A plywood link 2.5 mm thick has to swing freely on the side of a toy's head, yet the M2 screw that holds it there must be fully tightened against a 10 mm spacer behind the link. This part is the link's bearing and keeps it from coming off; the link's eye is 7.3 wide and 8.3 long, its pull reaches 47 N, it needs 0.25 of play on each face, and 20,000 bearings are made a year for dry rooms.

The screw must clamp something other than the link. I give the bush a barrel 3.0 mm long, which is the link's 2.5 plus the two plays of 0.25. The barrel bottoms on the spacer and takes the clamping force, while the link stays loose round it.

The barrel is 7 mm across, 0.3 less than the eye's width. At 47 N the wood sees 47 / (7 × 2.5) = 2.7 MPa. A flange 10 across and 1.2 thick covers the eye's width by 1.35 on each side, so the link can't slip over it. The bore is 2.4 for the M2 screw.

Acetal runs dry on wood, and a simple two-part mould with a core pin makes the whole shape: flange and barrel taper by 0.6° the same way. A 0.25 radius on the barrel's end helps it into the link.

The model, in CadQuery:

```python
"""Link bush. The link's bearing on the head; its screw clamps it, not the link."""

import cadquery as cq

CLEAR_D = 2.4
T = 2.5
DRAFT = 0.6
LINK_PLAY = 0.25
PEG_D = 7
BUSH_FLANGE_D = 10
BUSH_FLANGE_T = 1.2

bush = (
    cq.Workplane("XY")
    .circle(BUSH_FLANGE_D / 2)
    .extrude(BUSH_FLANGE_T, taper=DRAFT)
    .faces(">Z")
    .workplane()
    .circle(PEG_D / 2)
    .extrude(T + 2 * LINK_PLAY, taper=DRAFT)
    .faces(">Z")
    .edges()
    .fillet(LINK_PLAY)
    .faces(">Z")
    .workplane()
    .hole(CLEAR_D)
)

result = bush
```
